- Closes a lamp from below, inside the mouth of a jar. Light leaves through it, and the owner removes it to change the cell.
- Datum: jar axis and glass rim. The glass bore is 74 mm.
- Above: a seal lies on its rim at datum level. A 69.7 mm spigot enters it by 2.4 mm.
- Board: 69.2 mm across, underside 3.6 mm below the datum, to be clamped upwards against bosses.
- Three 1.7 x 6 mm screws, heads 3.2 x 1.4 mm, 30 mm out at 65°, 180° and 295°. They pass the 1.2 mm board and need at least 3.5 mm in the bosses.
- Cell: 30 x 41.5 x 5 mm, 13 g, on a 0.5 mm pad, with 1 mm to swell.
- Micro-USB socket under the board, at a flat 34.3 mm from the axis, at 90°. The plug's grip, up to 10.6 x 8.5 mm, stays outside.
- Loose sand in the jar must stay out.
- 200,000 a year.

The depth adds up from the datum: 3.6 mm to the board, 1 mm to swell, 5 mm of cell, 0.5 mm of pad and a 1.2 mm floor, 11.3 mm in all. Outside it is 72.4 mm across, 0.8 mm a side clear of the glass.

It is clear polycarbonate, moulded in a polished two-plate tool with 1.2 mm walls and 1° draft.

Three hollow posts rise from the floor and press the board up against its bosses. Their 4 mm wells take the screw heads from below. With 1.2 mm of post and 1.2 mm of board, a 6 mm screw has 3.6 mm left for the boss.

The USB opening is a notch, 8.4 mm wide and open to the rim, so the mould needs no slide. The socket fills its lower end to within 0.5 mm, and the spigot shuts the top. The gap round the socket alone would pass fine and medium sand, up to 0.5 mm, so a clear polyester tape with acrylic adhesive is stuck over the notch once the cover is screwed on. It is 20 mm wide and reaches 9 mm down from the rim, with its upper edge against the seal. The notch is 6.7 mm deep, so the tape grips 5.8 mm of wall on either side and 2.3 mm below. The owner peels it off to charge and then replaces it, with a fresh piece when it no longer sticks. The notch is narrower than the plug's grip, which stays outside.

CAD program (OpenSCAD, mm):

```openscad
// Cover. The clear cup over LEDs and cell. It is unscrewed from below to change the cell.

$fn = 96;
CUP_FN = 192;
FILLET_FN = 40;
eps = 0.001;

HEIGHT = 166;  // of the closed jar
SHEET = 0.3;
PANEL_T = 2;
PANEL_SUNK = 0.4;
WALL = 1.2;
CUP_R = 36.2;
CUP_DEPTH = 11.3;
DRAFT = 1;
ROOT_R = 0.5;
SEAL_T = 2;
SEAL_SQUEEZE = 0.5;
CELL_T = 5;
CELL_GAP = 1;
PAD_T = 0.5;
BOARD_FLAT = 34.3;
SCREW_HOLE = 2;
WELL_D = 4;
SCREWS = [30, 65, 230, 3];  // radius, start, sweep, count; uneven, so that board and cover fit one way only
PORT_W = 8.4;  // closes round a micro-USB B socket; the plug's grip, 10.6 x 8.5 at most, stays outside
PORT_H = 3.1;
PANEL_Z = HEIGHT - SHEET - PANEL_SUNK - PANEL_T;
FLANGE_Z = PANEL_Z - WALL;
RIM_Z = FLANGE_Z - SEAL_T + SEAL_SQUEEZE;  // of both the jar and the cover
FLOOR_Z = RIM_Z - CUP_DEPTH + WALL;
CELL_Z = FLOOR_Z + PAD_T;
PARTS_Z = CELL_Z + CELL_T + CELL_GAP;  // the board's parts face down, round the cell

floor_z = FLOOR_Z - RIM_Z;
seat = PARTS_Z - RIM_Z;

module at_screws() {
    for (i = [0 : SCREWS[3] - 1])
        rotate(SCREWS[1] + i * SCREWS[2] / (SCREWS[3] - 1))
            translate([SCREWS[0], 0, 0])
                children();
}

// drafted disc with a rounded bottom edge; r is its radius at z = 0
module cup(r, depth, fillet, over = 0) {
    rotate_extrude($fn = CUP_FN)
        intersection() {
            translate([0, -depth - 1])
                square([r + 1, depth + 1 + over]);
            offset(r = fillet, $fn = FILLET_FN)
                offset(delta = -fillet)
                    polygon([
                        [-r, -depth],
                        [r - depth * tan(DRAFT), -depth],
                        [r + 2 * fillet * tan(DRAFT), 2 * fillet],
                        [-r, 2 * fillet]
                    ]);
        }
}

// The cover before it is hollowed, with the wells of its screws. The rim is at z = 0.
module cover_outside() {
    difference() {
        cup(CUP_R, CUP_DEPTH, WALL + ROOT_R);
        at_screws()
            translate([0, 0, seat - WALL - CUP_DEPTH])
                cylinder(h = CUP_DEPTH, r1 = WELL_D / 2 + CUP_DEPTH * tan(DRAFT), r2 = WELL_D / 2);
    }
}

// posts press the board on its bosses
module post() {
    top_r = WELL_D / 2 + WALL;
    foot_z = floor_z - eps;
    foot_r = top_r + (seat - foot_z) * tan(DRAFT);
    foot_w = foot_r + 3 * ROOT_R;

    rotate_extrude()
        intersection() {
            translate([0, foot_z - 2])
                square([foot_w + 1, seat - foot_z + 3]);
            offset(r = -ROOT_R, $fn = FILLET_FN)
                offset(delta = ROOT_R)
                    polygon([
                        [-1, seat],
                        [top_r, seat],
                        [foot_r, foot_z],
                        [foot_w, foot_z],
                        [foot_w, foot_z - 1],
                        [-1, foot_z - 1]
                    ]);
        }
}

module room() {
    difference() {
        cup(CUP_R - WALL, -floor_z, ROOT_R, over = eps);
        at_screws() post();
    }
}

// the socket fills this notch, and the spigot shuts it above; a clear tape outside, 20 x 9, keeps sand out
module port() {
    port_bottom = PORT_W / 2 - (PORT_H - seat) * tan(DRAFT);
    above = 2 * ROOT_R;  // keeps the rounded upper corners clear of the rim
    port_top = PORT_W / 2 + above * tan(DRAFT);

    translate([0, CUP_R + eps, 0])
        rotate([90, 0, 0])
            linear_extrude(CUP_R - BOARD_FLAT + eps)
                offset(r = ROOT_R)
                    offset(delta = -ROOT_R)
                        polygon([
                            [-port_bottom, seat - PORT_H],
                            [port_bottom, seat - PORT_H],
                            [port_top, above],
                            [-port_top, above]
                        ]);
}

module cover() {
    difference() {
        cover_outside();
        room();
        at_screws()
            translate([0, 0, -CUP_DEPTH - eps])
                cylinder(h = CUP_DEPTH + 2 * eps, d = SCREW_HOLE);
        port();
    }
}

cover();
```
